Upright governor shaft of a clockwork motor, spun by a wheel at about 2,500 rev/min. Heights count from its lower end.

- 0: a hard flat plate takes the thrust.
- 0 to 2.5 mm: lower bearing hole, 1.05 mm.
- 10.84 mm: axis of the wheel, 13.62 mm aside. 42 brass teeth, normal module 0.5, 20° pressure angle, right-handed at 30°. It must drive this shaft at 14 to 1, even when the oil has dried.
- 17.5 mm: lower face of the upper bush, with a 2.2 mm mouth. It bears from 21.6 to 23.6 in a 1.55 mm bore.
- 24 to 28.5 mm: socket of the vane's hub, 1.55 mm.
- Before the bush is fitted, the shaft goes in from above through a 4.2 mm hole.
- Drive torque 0.15 N mm, thrust about 0.2 N; 0.36 N mm and 0.4 N if overwound and blocked. 60 a year.

Here the wheel drives the worm, so friction decides the thread. Fourteen to one on 42 teeth means three starts. At a 30° lead angle they lock only at a friction of tan 30° × cos 20° = 0.54, above the 0.35 to 0.5 of dry steel on brass.

Three starts of module 0.5 at 30° give a pitch diameter of 3 mm and 4 mm outside, which just passes the 4.2 mm hole. The root is 1.75 mm, so the grooves run out clear of the 1.5 mm shaft. The thread ends at 17.3 mm, 0.2 under the bush, which keeps the shaft from lifting.

With so little torque, bearing friction matters. The foot is 1 mm across and bevelled to a 0.3 mm flat, so the thrust rubs at a mean radius of 0.1 mm; a full end would rub at 0.33.

It is turned and threaded in light passes, because the shaft is slender. Case-hardening and ground pivots follow, for wear at this speed.

CAD program (build123d, mm):

```python
"""Worm. Three steep starts, right-handed, so that the wheel can drive it even when the oil has dried."""

import math
from build123d import *

def sin(angle):
    return math.sin(math.radians(angle))


def cos(angle):
    return math.cos(math.radians(angle))


def tan(angle):
    return math.tan(math.radians(angle))


def polar(radius, angle, centre=(0, 0)):
    return centre[0] + radius * cos(angle), centre[1] + radius * sin(angle)


EDGE = 0.2
LEAD_IN = 0.3
MODULE = 0.5
PRESSURE_ANGLE = 20
BACKLASH = 0.05
BARREL_TEETH = 72
CAM_PINION_TEETH = 18
CAM_WHEEL_TEETH = 72
SECOND_TEETH = 60
PINION_TEETH = 12
WORM_STARTS = 3
LEAD_ANGLE = 30
WORM_D = WORM_STARTS * MODULE / sin(LEAD_ANGLE)
WORM_LEAD = WORM_STARTS * math.pi * MODULE / cos(LEAD_ANGLE)
CAM_WAY = 180
SECOND_WAY = 161
THIRD_WAY = 210
BARREL_AT = (38.5, 24)
CAM_AT = polar(MODULE * (BARREL_TEETH + CAM_PINION_TEETH) / 2, CAM_WAY, BARREL_AT)
SECOND_AT = polar(MODULE * (CAM_WHEEL_TEETH + PINION_TEETH) / 2, SECOND_WAY, CAM_AT)
THIRD_AT = polar(MODULE * (SECOND_TEETH + PINION_TEETH) / 2, THIRD_WAY, SECOND_AT)
WORM_Z = 11
WORM_FOOT_D, WORM_FOOT_L, WORM_PIVOT, WORM_THREAD, WORM_L = 1, 3, 1.5, (7, 17.3), 28.5


def turned(profile):
    """A piece turned about z, from its half section of (radius, z)."""
    with BuildPart() as part:
        with BuildSketch(Plane.XZ):
            Polygon(*profile, align=None)
        revolve(axis=Axis.Z)
    return part.part


def stepped(steps, bore=0, edge=EDGE):
    """The half section of a shaft or bush from z = 0, by its steps of (diameter, length). Its shoulders are broken; its ends, and the mouths of its bore, have a lead-in where there is room."""
    first, last = (LEAD_IN * (d - bore > 5 * LEAD_IN and length > 2 * LEAD_IN) for d, length in (steps[0], steps[-1]))
    points, z = [(bore / 2, first), (bore / 2 + first, 0)] if bore and first else [(bore / 2, 0)], 0
    for k, (d, length) in enumerate(steps):
        before, after = (steps[j][0] if 0 <= j < len(steps) else 0 for j in (k - 1, k + 1))
        low, high = max(edge, first * (before == 0)), max(edge, last * (after == 0))
        points += [(d / 2 - low, z), (d / 2, z + low)] if d - before > 2.4 * edge else [(d / 2, z)]
        z += length
        points += [(d / 2, z - high), (d / 2 - high, z)] if d - after > 2.4 * edge else [(d / 2, z)]
    return points + ([(bore / 2 + last, z), (bore / 2, z - last)] if bore and last else [(bore / 2, z)])


WORM_OD, WORM_ROOT = WORM_D + 2 * MODULE, WORM_D - 2.5 * MODULE
WORM = stepped([(WORM_FOOT_D, WORM_FOOT_L), (WORM_PIVOT, WORM_THREAD[0] - WORM_FOOT_L), (WORM_OD, WORM_THREAD[1] - WORM_THREAD[0]), (WORM_PIVOT, WORM_L - WORM_THREAD[1])], edge=0.35)
WORM_FLANK = tan(PRESSURE_ANGLE) / cos(LEAD_ANGLE)
WORM_GROOVE = WORM_LEAD / WORM_STARTS / 2 + BACKLASH - 2.5 * MODULE * WORM_FLANK  # its width at the root
WORM_MESH = THIRD_AT[1] - WORM_Z  # here a groove lies on +x

depth = (WORM_OD - WORM_ROOT) / 2 + 0.1
section = Face(Wire.make_polygon([(WORM_ROOT / 2 + d, 0, side * (WORM_GROOVE / 2 + d * WORM_FLANK)) for d, side in ((0, -1), (depth, -1), (depth, 1), (0, 1))]))
groove = Solid.sweep(section, Wire([Edge.make_helix(WORM_LEAD, WORM_LEAD, WORM_D / 2)]), is_frenet=True)
with BuildPart() as worm:
    add(turned(WORM))
    for k in range(-2 * WORM_STARTS, 2 * WORM_STARTS):
        add(groove.moved(Pos(0, 0, WORM_MESH + k * WORM_LEAD / WORM_STARTS - WORM_LEAD / 4) * Rot(Z=-90)), mode=Mode.SUBTRACT)

result = worm.part
```
